Two wrist joints of a welding robot are driven by toothed belts, and this part holds the small motor of either one. The motor has a 40 mm square flange, a 30 mm pilot 2.5 mm high, and two M4 screws on a 46 mm circle that reach 4 mm past the flange. Its pulley's 16 mm hub starts 5 mm beyond the flange face. The arm has two M4 threads, 35 mm either side of the motor's axis and square to the belt, and a round window of 58 mm or 32 mm. Either face may lie on the arm. The belt needs 3 mm of adjustment and pulls about 70 N. A cover leaves 95 mm across. Supply 96 a year.

One plate should serve both joints, so it is flat and the same on either face apart from its pilot seat. It measures 42 × 84 × 5 mm: just wider than the motor, and long enough to reach past the arm's threads while staying inside the 95 mm of the cover.

Two slots, 4.5 mm wide, give the 3 mm of belt adjustment. They run along the belt, so the motor slides without turning.

The 30 mm bore goes right through. The motor's pilot fills the first half, and its shaft passes through the rest. At 5 mm the plate ends where the pulley's hub begins.

The motor's screws reach only 4 mm into the plate. In steel that holds a 70 N belt safely, where aluminium threads so short would wear with refitting. The outline and slots are laser cut in S355, the seat is bored and tapped in one set-up to keep it square, and the plate is blackened.

CAD program (CadQuery, mm):

```python
"""Motor plate."""

import math
import cadquery as cq

BOTH = (-1, 1)
M4_CLEAR = 4.5
LEAD_IN = 0.5  # chamfer at the mouth of every seat and the end of every spigot
SERVO_CIRCLE, SERVO_SCREWS, SERVO_M, SERVO_PILOT = 46, 2, 4, 30
MOTOR_PLATE, MOTOR_PLATE_SLOTS, BELT_SHIFT = (42, 84, 5), 70, 3


def under(z):
    """A face that looks down; its y runs against the piece's."""
    return cq.Workplane(cq.Plane(origin=(0, 0, z), xDir=(1, 0, 0), normal=(0, 0, -1)))


def circle(d, count, start=0.0):
    return [(d / 2 * math.cos(a), d / 2 * math.sin(a)) for a in (math.radians(start + 360 * k / count) for k in range(count))]


PLATE_POINTS = [(0, s * MOTOR_PLATE_SLOTS / 2) for s in BOTH]

plate = (
    cq.Workplane("XY")
    .rect(*MOTOR_PLATE[:2])
    .extrude(MOTOR_PLATE[2])
    .edges("|Z")
    .fillet(8)
)

# the belt is tightened along these slots
slots = (
    cq.Workplane("XY")
    .pushPoints(PLATE_POINTS)
    .slot2D(BELT_SHIFT + M4_CLEAR, M4_CLEAR)
    .extrude(MOTOR_PLATE[2])
)

result = (
    plate.cut(slots)
    .copyWorkplane(under(0))
    .pushPoints([(0, 0)])
    .cskHole(SERVO_PILOT, SERVO_PILOT + 2 * LEAD_IN, 90)
    .pushPoints(circle(SERVO_CIRCLE, SERVO_SCREWS, 45))
    .hole(SERVO_M)
)
```
